A worm shaft in a rotary table must have no end play, and this part sets it. It screws onto the shaft's M15 x 1 thread and bears on the hardened washer of a thrust bearing, 15 mm bore and 28 mm outside. It is adjusted on the bench, with a spanner, before the shaft goes into the machine, and must then keep its setting for years without spoiling the fine thread, so that it can be reset. It turns with the shaft inside a fixed collar of 30 mm bore. From the bearing's face there are 10.8 mm to the next washer on the shaft. The bearing pushes on it with up to 890 N, in light oil. We need 1,500 a year.

With 890 N on an M15 thread strength is no concern; keeping the setting is. I turn the nut from free-cutting steel bar and blacken it. It is 27 mm across, which backs nearly the whole bearing washer and clears the collar by 1.5 mm all round. Two flats, 24 mm apart, take the spanner.

The length is 10 mm, leaving 0.8 mm to the next washer. That gives room for a radial M4 hole, 6 mm from the bearing face, through one of the round sides. A brass-tipped set screw in it grips the shaft's thread without bruising it, and a 6 mm long one ends flush with the outside. The bore is chamfered at the bearing end, so that the nut starts easily and no burr touches the washer.

The model, in FreeCAD:

```python
"""Shaft nut."""

import FreeCAD as App
import Part
from FreeCAD import Vector

EDGE = 0.5
SHAFT_D = 15
SHAFT_NUT_D = 27
SHAFT_NUT_FLATS = 24
SHAFT_NUT_T = 10
NUT_SCREW_AT = 6


def turned(outline):
    """Revolves a closed outline of (diameter, z) about Z."""
    points = [Vector(0, d / 2, z) for d, z in outline]
    section = Part.Face(Part.makePolygon(points + points[:1]))
    return section.revolve(Vector(0, 0, 0), Vector(0, 0, 1), 360)


nut = turned([
    (SHAFT_NUT_D - 2 * EDGE, 0),
    (SHAFT_NUT_D, EDGE),
    (SHAFT_NUT_D, SHAFT_NUT_T - EDGE),
    (SHAFT_NUT_D - 2 * EDGE, SHAFT_NUT_T),
    (SHAFT_D, SHAFT_NUT_T),
    (SHAFT_D, EDGE),
    (SHAFT_D + 2 * EDGE, 0),
])
flats = Part.makeBox(2 * SHAFT_NUT_D, SHAFT_NUT_FLATS, SHAFT_NUT_T,
                     Vector(-SHAFT_NUT_D, -SHAFT_NUT_FLATS / 2, 0))
nut = nut.common(flats)
screw_hole = Part.makeCylinder(4 / 2, SHAFT_NUT_D / 2, Vector(0, 0, NUT_SCREW_AT), Vector(1, 0, 0))
nut = nut.cut(screw_hole)

result = nut
Part.show(result)
```
